We need the post that holds a caster's mounting plate above the floor plate of an indoor delivery robot. Three stand round each caster, four casters a robot, so 36,000 a year.

Take the top of the floor plate as zero. The post stands on it and carries the underside of the mounting plate at 47 mm. Both plates are 8 mm thick, with a 6.6 mm hole on the post's axis, and can be reached from their outer faces. The post's axis is 66 mm from the caster's swivel axis. The caster sweeps a circle of 56 mm radius about that axis, and the floor plate is cut away to the same circle.

When the loaded robot hits a 10 mm sill at full speed, we estimate 34 N m of bending in one post.

At 36,000 a year the post should be a plain bar with work at its ends only. I cut round 6061-T6 aluminium, face it to 47 mm, and drill and tap both ends M6.

The swept circle leaves 10 mm from the axis, so the diameter must stay under 20 mm. I take 16 mm, which leaves 2 mm to the caster and stands wholly on the plate.

The weakest section is the threaded one, 16 mm outside and 6 mm inside: 34,000 N mm / 394 mm³ = 86 MPa, against a yield of about 240. A 12 mm post would see 214 MPa, too close for a repeated shock.

The threads are 15 mm deep. An M6 × 20 screw through an 8 mm plate enters 12 mm, twice its diameter. The two drillings leave about 6 mm of solid metal between them. Chamfers of 0.5 mm keep burrs off the seats.

CAD program (build123d, mm):

```python
"""Caster post."""

import math
from build123d import *

def tan(degrees):
    return math.tan(math.radians(degrees))


TAP_DRILL = {5: 4.2, 6: 5, 8: 6.8}
THREAD_DEPTH = {4: 13, 5: 12, 6: 15, 8: 20}  # blind threads
FLOOR_T = 8
FLOOR_Z = 30
FLOOR_TOP = FLOOR_Z + FLOOR_T
CASTER_H = 85
CASTER_POST_D = 16


def face(plane, points, radius=0):
    """A polygon on a plane, its corners rounded."""
    with BuildSketch(plane) as sketch:
        with BuildLine():
            Polyline(*points, close=True)
        make_face()
        if radius:
            fillet(sketch.vertices(), radius)
    return sketch.sketch


d = CASTER_POST_D
length = CASTER_H - FLOOR_TOP
thread = 6
spigot = None

core, depth = TAP_DRILL[thread], THREAD_DEPTH[thread]
with BuildPart() as part:
    Cylinder((spigot[0] if spigot else d) / 2, length, align=(Align.CENTER, Align.CENTER, Align.MIN))
    chamfer(part.edges().filter_by(GeomType.CIRCLE), 0.5)
    if spigot:
        step = [(0, spigot[1]), (d / 2 - 0.5, spigot[1]), (d / 2, spigot[1] + 0.5)]
        revolve(face(Plane.XZ, step + [(r, length - z) for r, z in step[::-1]]), Axis.Z)
    bore = [(0, 0), (thread / 2, 0), (thread / 2, depth), (core / 2, depth), (core / 2, depth + 4), (0, depth + 4 + core / 2 / tan(59))]
    revolve(face(Plane.XZ, bore), Axis.Z, mode=Mode.SUBTRACT)
    revolve(face(Plane.XZ, [(r, length - z) for r, z in bore]), Axis.Z, mode=Mode.SUBTRACT)

result = part.part
```
